Inside a robot's hollow lamp column, two lamp ballasts (30 × 140 × 17 mm, 110 g, M4 screws 158 mm apart, together losing about 7 W) need a carrier that is wired outside and let down from the open top. It is held to the flat inner face of the front wall, which has 4.5 mm holes on its centre line 60 and 250 mm below the column's top, and it must also hang the upper end of a coiled cord, by an M20 gland, 84 mm behind that face. On the way to the cord the space narrows to 37.4 mm, about 70 mm behind the face; the whole carrier stays below the column's top. Build rate is 200 a year.

No hand reaches inside the column, so the carrier holds every thread itself. I make it of 4.76 mm aluminium sheet, 5052-H32, which gives an M4 screw nearly seven turns. Two threads meet the wall's holes and four take the ballasts, one above the other, all on one centre line.

It is a long L. The upright is 400 mm, with its back flat on the wall, so the ballasts' heat goes into the column. The arm at the top reaches back to the cord and ends in a round eye with a 20.5 mm hole for the gland. It lies 32 mm below the column's end.

The neck of the space sets the width: 32 mm passes 37.4 mm with 2.7 mm each side, and still covers a 30 mm ballast. The bend has an 8 mm inner radius, 1.7 times the thickness, to keep this alloy from cracking.

The part in OpenSCAD (millimetres):

```openscad
// Ballast bracket. Wired outside, let down into the column from the top, and screwed through the front channel; the coiled cord hangs from its arm.
//
// z points up from far below the part: the column's top is at z = 1492. The wall's inner face is at y = -33.85, and the cord lies toward +y.

$fn = 96;
eps = 0.01;

CHASSIS_T = 4.76;
GLAND_HOLE = 20.5;
COLUMN_R = 83;
COIL_AT = [0, 50];
COLUMN_WALL = 2.4;
FLOOR_T = 4.5;
CHANNEL = [44, 69];
CHANNEL_FLOOR = 38.24;
BALLAST = [30, 140, 17];
BALLAST_EAR = 9;
COLUMN_BALLASTS = [1150, 1335];
BRACKET_Z = [1060, 1460];
BRACKET_SCREWS = [1242, 1432];
SCREW = 4;
BEND_R = 8;

// The channel's side slopes; its floor is thicker, for its threads.
channel_side = [CHANNEL[0] / 2, -CHANNEL_FLOOR]
    - [CHANNEL[1] / 2, -sqrt(pow(COLUMN_R, 2) - pow(CHANNEL[1] / 2, 2))];
BRACKET_Y = -CHANNEL_FLOOR
    + (FLOOR_T - COLUMN_WALL) * channel_side[1] / norm(channel_side)
    + COLUMN_WALL;

ballast_screws = [for (level = COLUMN_BALLASTS, k = [-1, 1])
    level + k * (BALLAST[1] / 2 + BALLAST_EAR)];
BRACKET_HOLES = concat(BRACKET_SCREWS, ballast_screws);

foot = BRACKET_Z[0];
top = BRACKET_Z[1];
half = BALLAST[0] / 2 + 1;

function arc(centre, r, from, to, steps = 24) =
    [for (i = [0:steps])
        let (a = from + (to - from) * i / steps)
        centre + r * [cos(a), sin(a)]];

// Section of the bent sheet, as (y, z).
module folded() {
    bend = [BRACKET_Y + CHASSIS_T + BEND_R, top - CHASSIS_T - BEND_R];
    polygon(concat(
        [[COIL_AT[1], top]],
        arc(bend, BEND_R + CHASSIS_T, 90, 180),
        [[BRACKET_Y, foot], [BRACKET_Y + CHASSIS_T, foot]],
        arc(bend, BEND_R, 180, 90),
        [[COIL_AT[1], top - CHASSIS_T]]
    ));
}

difference() {
    union() {
        rotate([90, 0, 90])
            linear_extrude(2 * half, center = true)
                folded();
        translate([COIL_AT[0], COIL_AT[1], top - CHASSIS_T])
            cylinder(h = CHASSIS_T, r = half);
    }

    translate([COIL_AT[0], COIL_AT[1], top - CHASSIS_T - eps])
        cylinder(h = CHASSIS_T + 2 * eps, d = GLAND_HOLE);

    for (z = BRACKET_HOLES)
        translate([0, BRACKET_Y - eps, z])
            rotate([-90, 0, 0])
                cylinder(h = CHASSIS_T + 2 * eps, d = SCREW);
}
```
